Four push switches and a display sit under the plastic console of a garden robot. Cover the switches so that fingers can work them and rain can't get in.

With the middle of the display window as datum, the console has a flat recess 0.5 mm deep. It reaches 17.3 mm to the front, 40.3 mm to the rear and 41.3 mm to each side, with 5.3 mm corners. The display's raised bezel stands in it, 29.8 x 59.8 mm with 5.9 mm corners, the longer way across. The switches lie 27 mm behind the datum, 10 and 30 mm to each side, each under a 16 mm hole. Their travel is a fraction of a millimetre.

The cover must not stand above the console, where it would be peeled off. Sun and hosing; 30,000 a year.

A key here is only a spot that gives under a finger, so one bonded film does for all four and has no gaps between them. PET film bends many times without cracking, and a steel-rule die cuts it in one stroke. Plain PET turns brittle in the sun and would then crack over the keys, so the film must be a UV-stabilised outdoor grade.

- At 0.2 mm it flexes easily over a 16 mm hole. With its adhesive it still lies below the console's surface in the 0.5 mm recess, so nothing catches its edge.
- The outline is 57 x 82 mm with 5 mm corners, 0.3 mm inside the recess all round. It drops in by hand without buckling.
- The window is 30.4 x 60.4 mm and clears the bezel by 0.3 mm.
- Round each switch hole the film lies on solid plastic, which gives the adhesive a closed ring against water.

CAD program (CadQuery, mm):

```python
"""Keypad. The middle of the display window is at x = -96, y = 0; the front is toward -x, and the film's underside is at z = 0."""

import cadquery as cq

# x0, x1, y0, y1, corner radius
KEYPAD = (-113, -56, -41, 41, 5)
DISPLAY = (-107, -85, -26, 26, 2)
FILM_T = 0.2
FILM_WINDOW = 4.2


def pad(oblong, z0, z1, grow=0):
    """A rounded oblong, moved outward by grow, extruded from z0 to z1."""
    x0, x1, y0, y1, r = oblong
    return (
        cq.Workplane("XY", origin=((x0 + x1) / 2, (y0 + y1) / 2, z0))
        .rect(x1 - x0 + 2 * grow, y1 - y0 + 2 * grow)
        .extrude(z1 - z0)
        .edges("|Z")
        .fillet(r + grow)
    )


film = pad(KEYPAD, 0, FILM_T).cut(pad(DISPLAY, 0, FILM_T, grow=FILM_WINDOW))

result = film
```
